This part keeps walls away from two propellers on one side of a small camera drone. 600 a year.

Datum: the drone's centre, x to the tail, y outward.
- Propeller axes at (±49, 63), tip radius 45 mm, blades at least 10 mm above the part. Walls come from outside, front and rear, never from the centreline.
- Five 5 mm posts stand on it, with M3 screws from below: (±79.4, 103.3), (0, 80), (0, 36.5), (67.5, 16).
- A spine plate below is screwed to an M2 press nut (3.8 mm hole) at (−57, 13).
- A camera cheek's tab, 10 x 3 mm, passes down through it at x −78 to −68, y 15.5 to 18.5, without rattle.
- A 2.2 mm tapping screw passes up at (−77.5, 12.8).
- The same part, turned over, serves the other side.
- Knocks of 50 N at a corner post. It will be broken and replaced, so it must be cheap and light.

A part that gets broken should be cheap, and one that works either way up should be flat with straight holes. So it is routed from 3 mm phenolic laminate in one set-up, with no tooling.

Two rings follow the propellers, 46 mm in inner radius and 51 outside. In plan that is 1 mm clear of the tips, and a wall stops 6 mm from them. About a quarter of each ring is left out toward the centreline, where no wall comes.

A 9 mm spoke between the rings carries the two middle posts. In plan its edges reach 0.5 mm under the tips, which does no harm 10 mm below them. The ring swells to a land of 4.5 mm radius round the other posts, so 2.9 mm of laminate surrounds each M3 hole.

The front end widens into an ear for the cheek. Its slot has 0.05 mm of play a side and relieved corners, because a round cutter can't leave the square ones that the tab needs. The cheek is cut from 3 mm laminate too, which can be some 0.2 mm thicker or thinner, so in a fixed 3.1 mm slot a tab can be 0.1 mm too thick to enter, or rattle. The slot's width therefore follows the cheek's sheet: measure each batch and enter its thickness as `TAB_T`, and the program draws the slot 0.1 mm wider. It stands at 3 mm here, which gives 3.1 mm. A spare can meet a cheek from any batch, so enter 2.8 mm for it: its slot is then 2.9 mm wide, for the thinnest tab, and is filed out to fit the cheek.

Whether the 5 x 3 mm ring takes 50 N is to be tested; carbon sheet would be stronger but dearer.

The part in build123d (millimetres):

```python
"""Guard. The right pair of rings, open toward the spine, and the spoke between them; turned over, it is the left one."""

from math import acos, atan2, cos, degrees, radians, sin, tan
from build123d import *

MOTOR_X, MOTOR_Y = 49, 63
PLATE_T = 3  # this part and, nominally, the camera cheek
RING_IN, RING_OUT = 46, 51  # radii
CORNER_R, CORNER_ANGLE = 50.5, 53  # corner standoff, from its rotor
CORNER_X = MOTOR_X + CORNER_R * cos(radians(CORNER_ANGLE))
CORNER_Y = MOTOR_Y + CORNER_R * sin(radians(CORNER_ANGLE))
SIDE_Y, INNER_Y = 80, 36.5  # standoffs between the rings
TAIL_X, TAIL_Y = 67.5, 16  # rear standoffs
SEAT_R = 4.5  # the guard's land round a standoff
NOSE_X = -82
EAR_X, EAR_Y = -57, 13  # front screw of the spine plate
M3_HOLE = 3.2
PRESS_NUT_HOLE = 3.8  # for an M2 broaching nut
TAPPING_HOLE = 2.4
RELIEF_R = 0.8  # in corners that take a square tab
DISC_Y = 15.5
FOOT_TAB = (-78, -68)
TAB_T = 3  # the cheek's sheet: enter each batch as measured, or 2.8 for a spare, which is filed to fit
TAB_PLAY = 0.05  # each side
NOSE_SCREW = (-77.5, 12.8)
SIDES = (-1, 1)
CORNERS = [(sx, sy) for sx in SIDES for sy in SIDES]
CORNER_POSTS = [(sx * CORNER_X, sy * CORNER_Y) for sx, sy in CORNERS]
SIDE_POSTS = [(0, s * SIDE_Y) for s in SIDES]
BAY_POSTS = [(0, s * INNER_Y) for s in SIDES] + [(TAIL_X, s * TAIL_Y) for s in SIDES]


def polar(r, angle):
    return r * cos(radians(angle)), r * sin(radians(angle))


def rounded(corners):
    """A face from corners (x, y) or (x, y, radius)."""
    points = [Vector(c[0], c[1]) for c in corners]
    turns = []
    for k, c in enumerate(corners):
        p, r = points[k], c[2] if len(c) > 2 else 0
        a, b = (points[k - 1] - p).normalized(), (points[(k + 1) % len(points)] - p).normalized()
        half = acos(a.dot(b)) / 2
        turns.append((p + a * (r / tan(half)), p + (a + b).normalized() * (r / sin(half) - r), p + b * (r / tan(half))) if r else (p,))
    edges = []
    for turn, following in zip(turns, turns[1:] + turns[:1]):
        edges += [Edge.make_three_point_arc(*turn)] if len(turn) > 1 else []
        edges += [Edge.make_line(turn[-1], following[0])] if (turn[-1] - following[0]).length > 1e-6 else []
    face = Face(Wire(edges))
    return face if face.normal_at().Z > 0 else -face


def span(x, y, r=0):
    """A rectangle between two x and two y."""
    return rounded([(x[0], y[0], r), (x[1], y[0], r), (x[1], y[1], r), (x[0], y[1], r)])


def bulge(grow=0):
    """The ring's swelling round a standoff on +x, tangent to the ring."""
    flank = degrees(acos((RING_OUT - SEAT_R) / CORNER_R))
    apex = CORNER_R + (SEAT_R + grow) / cos(radians(flank))
    return rounded([(0, 0), polar(RING_OUT + grow, -flank), (apex, 0, SEAT_R + grow), polar(RING_OUT + grow, flank)])


def tab_slot(tab, y, ends=(0, 1)):
    """The slot for the camera cheek's tab, with the corners relieved at these ends."""
    xs, ys = (tab[0] - TAB_PLAY, tab[1] + TAB_PLAY), (y - TAB_T / 2 - TAB_PLAY, y + TAB_T / 2 + TAB_PLAY)
    step = RELIEF_R * 0.6
    with BuildSketch() as slot:
        add(span(xs, ys, RELIEF_R))
        with Locations([(xs[end] + step * (1 - 2 * end), v) for end in ends for v in (ys[0] + step, ys[1] - step)]):
            Circle(RELIEF_R)
    return slot.sketch


rotors = (-MOTOR_X, MOTOR_Y), (MOTOR_X, MOTOR_Y)
tail = Location(rotors[1], degrees(atan2(TAIL_Y - MOTOR_Y, TAIL_X - MOTOR_X)))
ear_end, ear_edge = EAR_X + 5, EAR_Y - SEAT_R
with BuildPart() as guard:
    with BuildSketch() as plan:
        with Locations(*rotors):
            Circle(RING_OUT)
        fillet(plan.vertices().filter_by_position(Axis.X, -1, 1).sort_by(Axis.Y)[-1], 6)
        with Locations(Location(rotors[1], CORNER_ANGLE), Location(rotors[0], 180 - CORNER_ANGLE), tail):
            add(bulge())
        add(rounded([(NOSE_X, 30), (NOSE_X, ear_edge, 4), (ear_end, ear_edge, 4.5), (ear_end, 30)]))  # the ear, which carries the camera cheek
        with Locations(*rotors):
            Circle(RING_IN, mode=Mode.SUBTRACT)
        add(rounded([(ear_end, -5), tuple((tail * Pos(70, 0)).position)[:2], rotors[1], (ear_end, MOTOR_Y)]), mode=Mode.SUBTRACT)  # the open side
        with Locations(tail * Pos(CORNER_R, 0)):
            Circle(SEAT_R)
        add(rounded([(-SEAT_R, SIDE_Y), (-SEAT_R, INNER_Y - SEAT_R, SEAT_R), (SEAT_R, INNER_Y - SEAT_R, SEAT_R), (SEAT_R, SIDE_Y)]))  # spoke
        fillet([v for v in plan.vertices() if abs(abs(v.X) - SEAT_R) < 0.01 and v.Y > MOTOR_Y], 20)
        fillet([v for v in plan.vertices() if abs(v.X - NOSE_X) < 0.01 and v.Y > 20 or abs(v.X - ear_end) < 0.01 and v.Y > EAR_Y], 3)
        add(tab_slot(FOOT_TAB, DISC_Y + PLATE_T / 2), mode=Mode.SUBTRACT)
    extrude(amount=PLATE_T)
    with Locations([p for p in CORNER_POSTS + SIDE_POSTS + BAY_POSTS if p[1] > 0]):
        Hole(M3_HOLE / 2)
    with Locations((EAR_X, EAR_Y)):
        Hole(PRESS_NUT_HOLE / 2)
    with Locations(NOSE_SCREW):
        Hole(TAPPING_HOLE / 2)

result = guard.part
```
